Outside the wall of a small walking toy, one gear must link the reducer to the output wheel on the axle. Distances are outward from the wall's face.

- It turns on a fixed 1.5 mm pin, whose head begins at 6.9 mm, with 0.2 mm of float each way.
- Driver: 8 teeth, module 0.5, shift +0.4, at 9.0 mm centres, reaching out to 2.4 mm. Slow it 3.5 times.
- Output wheel: 28 teeth, module 0.5, shift -0.4, at 9.0 mm centres, from 4.4 to 6.6 mm, floating 0.3 mm. Slow it 3.5 times more.
- A fixed web stands from 2.6 to 3.6 mm, with a clear radius of 3.0 mm round the pin.
- Up to the web, the nearest wall is 7.6 mm from the pin's centre. Beyond the web, out to 6.4 mm, a fixed guard passes under the pin, 3.0 mm from its centre.
- 155 rpm; 18 mN m when a child forces a leg.
- Pressure angle 20 degrees. Dust and no grease. 200,000 a year, light and cheap.

Two steps of 3.5 to 1 against these mates mean a 28-tooth wheel and an 8-tooth pinion, both of module 0.5. I mould them together in acetal, with a 1.56 mm bore.

The wheel must fit between the wall and the web. A 0.4 mm thrust hub and a 1.5 mm face bring it out to 2.1 mm, which leaves 0.5 mm to the web and 0.3 after float. Its tip radius of 7.3 mm clears the nearest wall by 0.3.

The pinion is 4.6 mm long, so that it passes the web and covers the output wheel. Its tip radius of 2.65 mm clears the web and the guard by 0.35. It carries 18 / 2 = about 9 N at the teeth when a leg is forced.

A ring 0.7 mm deep is cored from the wheel's inner side. It leaves a 0.8 mm web, nearer to the thickness of the rim, and saves material. The gate lies in a notch in the hub, clear of the thrust face.

The model, in CadQuery:

```python
"""Third gear. Z = 0 is the thrust hub's end, 0.2 mm out from the wall's face, and Z points outward."""

from math import acos, cos, degrees, pi, radians, sin, tan
import cadquery as cq

LEAD_IN = 0.3
PIN = (1.5, 1.2)
PIN_PLAY = 0.06
ROOT_R = 0.25
PRESSURE_ANGLE = 20
BACKLASH = 0.15  # of a pair, in modules
COARSE_PINION, COARSE_WHEEL = (0.5, 8, 0.4, 0.9, 1.25), (0.5, 28, -0.4, 1.0, 1.25)
THIRD_FACE = 1.5
THIRD_PINION_L = 4.6
THIRD_HUB = (3.0, 0.4)
LOOSE_BORE = PIN[0] + PIN_PLAY
BORE_MOUTH, TOOTH_CHAMFER = 0.2, 0.25
GATE_WELL_W = 1.0
GATE_WELL_DEPTH = 0.3
RIM, WEB = 1.0, 0.8  # of a cored wheel


def polar(r, angle):
    return r * cos(radians(angle)), r * sin(radians(angle))


def root_r(gear):
    module, teeth, shift, _, dedendum = gear
    return module * (teeth / 2 + shift - dedendum)


def tip_r(gear):
    module, teeth, shift, addendum, _ = gear
    return module * (teeth / 2 + shift + addendum)


def gear_teeth(gear, length):
    """Involute teeth, the first on +X."""
    module, teeth, shift, *_ = gear
    alpha = radians(PRESSURE_ANGLE)
    base, root, tip = module * teeth / 2 * cos(alpha), root_r(gear), tip_r(gear)
    half = (pi / 2 + 2 * shift * tan(alpha) - BACKLASH / 2) / teeth + tan(alpha) - alpha
    blend = root + module / 4  # where the rounded root ends
    start = max(base, blend)
    radii = [start + (tip - start) * (k / 4) ** 1.5 for k in range(5)]
    flank = [(r, degrees(half - tan(acos(base / r)) + acos(base / r))) for r in radii]
    foot, step = flank[0][1], 360 / teeth

    outline = cq.Workplane("XY").moveTo(*polar(blend, -foot))
    for k in range(teeth):
        middle = k * step
        rising = [polar(r, middle - angle) for r, angle in flank]
        falling = [polar(r, middle + angle) for r, angle in reversed(flank)]
        if blend < base:
            outline = outline.lineTo(*rising[0])
        outline = (
            outline.spline(rising[1:], includeCurrent=True)
            .threePointArc(polar(tip, middle), falling[0])
            .spline(falling[1:], includeCurrent=True)
        )
        if blend < base:
            outline = outline.lineTo(*polar(blend, middle + foot))
        outline = outline.threePointArc(polar(root, middle + step / 2), polar(blend, middle + step - foot))
    return outline.close().extrude(length)


def wheel_core(wheel, hub, depth):
    """The ring in a wheel's back that leaves a web."""
    return (
        cq.Workplane("XY", origin=(0, 0, hub[1]))
        .circle(root_r(wheel) - RIM)
        .circle(hub[0] / 2)
        .extrude(depth)
        .faces(">Z")
        .edges()
        .fillet(ROOT_R)
    )


def hub_gate_well(hub):
    """A notch with ramps across one side of a thrust hub."""
    top = GATE_WELL_W / 2
    bottom = top + GATE_WELL_DEPTH
    return (
        cq.Workplane("YZ")
        .polyline([(-bottom, 0), (bottom, 0), (top, GATE_WELL_DEPTH), (-top, GATE_WELL_DEPTH)])
        .close()
        .extrude(hub[0])
    )


def chamfered_teeth(gear, length):
    """Teeth whose far end has a lead-in for a mate that slides into mesh."""
    end_r = tip_r(gear) - TOOTH_CHAMFER
    cone = cq.Workplane(obj=cq.Solid.makeCone(end_r + length, end_r, length))
    return gear_teeth(gear, length).intersect(cone)


def gear_bore(d, length):
    """With a lead-in at each end."""
    return (
        cq.Workplane("XZ")
        .polyline([(0, 0), (d / 2 + BORE_MOUTH, 0), (d / 2, LEAD_IN), (d / 2, length - LEAD_IN), (d / 2 + BORE_MOUTH, length), (0, length)])
        .close()
        .revolve(360, (0, 0, 0), (0, 1, 0))
    )


THIRD_CORE = (COARSE_WHEEL, THIRD_HUB, THIRD_FACE - WEB)
bore = LOOSE_BORE
hub = THIRD_HUB
wheel = COARSE_WHEEL
face = THIRD_FACE
pinion = COARSE_PINION
pinion_l = THIRD_PINION_L

gear = (
    cq.Workplane("XY")
    .circle(hub[0] / 2)
    .extrude(hub[1])
    .union(gear_teeth(wheel, face).translate((0, 0, hub[1])))
    .union(chamfered_teeth(pinion, pinion_l).translate((0, 0, hub[1] + face)))
    .cut(gear_bore(bore, hub[1] + face + pinion_l))
    .cut(hub_gate_well(hub))
    .cut(wheel_core(*THIRD_CORE))
)

result = gear
```
